A coupling hub is held on its splined shaft by one screw in the shaft's end, and this piece passes the screw's force to the hub.
- Hub face: 23 mm outside. Its splined bore is 17 mm, with lobes reaching in to 14 mm.
- The shaft ends 0.3 mm below that face and must not be touched.
- Screw: 1/4-28, head 11.1 mm across and 3.35 mm high, tightened to 6 kN.
- An elastomer spider with a 27 mm bore surrounds it. In front of the hub face 7.5 mm is free for this piece and the screw head together.
- It turns at 5,000 rpm on a shaking engine, up to 100 °C.
- 300 a year, three to a drive.

The screw head presses near the middle and the hub supports the washer further out, so it works as a bridge. At worst the hub bears only at the washer's outer edge, 5 mm from the edge of the head. With 6 kN on that lever, ring bending gives some 650 MPa at the bore for a thickness of 3.42 mm. On the same basis a 2 mm washer would see about 1,900 MPa.

That calls for hardened steel: 42CrMo4, cut from sheet by laser, hardened to 42 HRC, tumbled and blackened. A flat ring needs no other shaping.

The outside is 21 mm, which covers the splined bore with 2 mm of hub face all round and stays inside the 23 mm hub and the spider. The 6.6 mm hole clears the screw. Washer and head together stand 6.8 mm high, within the 7.5 mm that is free.

The model, in FreeCAD:

```python
"""End washer."""

import FreeCAD as App
import Part
from FreeCAD import Vector

BOLT_HOLE = 6.6
WASHER_D, WASHER_T = 21, 3.42  # hardened, as it bridges the end of its shaft
outside = WASHER_D
bore = BOLT_HOLE
length = WASHER_T

ring = Part.makeCylinder(outside / 2, length)
ring = ring.cut(Part.makeCylinder(bore / 2, length))

result = ring
Part.show(result)
```
